- A wheel drive in a ride-on robot swings up and down by 5.5 degrees on a fixed 12 mm pin. This piece is the drive's pivot body, round the pin.
- Datum: the pin's axis, halfway between two rails whose inner faces are 250 mm apart. The floor is 35 mm below.
- At each end come an 8 mm end plate, a 1 mm bearing flange and 1 mm of play before the rail.
- The motor's bracket meets its rear side, 15 mm behind the axis, from 35 to 105 mm towards the ride's middle; over the first 10 mm its rounded bend stands off the tube.
- The wheel's centre is 125 mm behind the axis and 15 mm outboard of the datum.
- Loads at the tyre: 405 N up, and 284 N sideways when it scrubs.
- Dust; 300 a year.

The rails leave 250 mm; end plates, flanges and play take 10 mm at each end, so the tube is 230 mm long. Using the whole width keeps the bearings far apart. The sideways scrub of 284 N acts 125 mm behind the pin and twists the drive with 35 N m, which is only about 150 N at each bearing.

The tyre stands 85 mm outboard of the bracket's middle, so 405 N gives 34 N m. A 30 mm square tube in S355 with a 2 mm wall sees 18 MPa from that. The scrub's 35 N m bends it sideways at the same time and adds up to 18 MPa at the corners: 36 MPa in all, a tenth of the steel's yield.

Square tube suits the job better than round: its flat rear side lies against the bracket for a plain fillet weld. The inside is 26 mm wide, so the 12 mm pin passes with 7 mm all round and touches only its bearings. Apart from two saw cuts the tube needs no work.

The model, in build123d:

```python
"""Cradle tube."""

from build123d import *

TUBE = 30
TUBE_WALL = 2
TUBE_R = 3
LIGHT = (TUBE, TUBE, TUBE_WALL, TUBE_R)
RAIL_XS = (240, 520)
CAP_T = 8
PIVOT_FLANGE = 1
END_PLAY = 1
NUT_SINK = 7
WELD_ROOT = 0.5
CRADLE_TUBE = LIGHT, RAIL_XS[1] - RAIL_XS[0] - TUBE - 2 * (CAP_T + PIVOT_FLANGE + END_PLAY), []


def tube_holes(section, drilled):
    """For each hole: its places on the near wall and, if it goes through, the far one; its diameter, and that of its chamfer."""
    mouth = lambda along, axis, turn, up=0: Pos(along, 0, up) * Rot(90 * (axis == "Y") + turn, 0, 0) * Pos(0, 0, section[axis == "Z"] / 2)
    return [([mouth(along, axis, turn, *up) for turn in (0, 180)[:1 + through]], d, d + 2 * (section[2] - WELD_ROOT) if through else NUT_SINK) for along, axis, d, through, *up in drilled]


def tube(section, length, drilled):
    width, height, wall, corner = section
    with BuildPart() as part:
        with BuildSketch(Plane.YZ):
            RectangleRounded(width, height, corner)
            RectangleRounded(width - 2 * wall, height - 2 * wall, corner - wall, mode=Mode.SUBTRACT)
        extrude(amount=length / 2, both=True)
        for mouths, d, sink in tube_holes(section, drilled):
            with Locations(*mouths):
                CounterSinkHole(d / 2, sink / 2, TUBE / 2, 90)
    return part.part


result = tube(*CRADLE_TUBE)
```
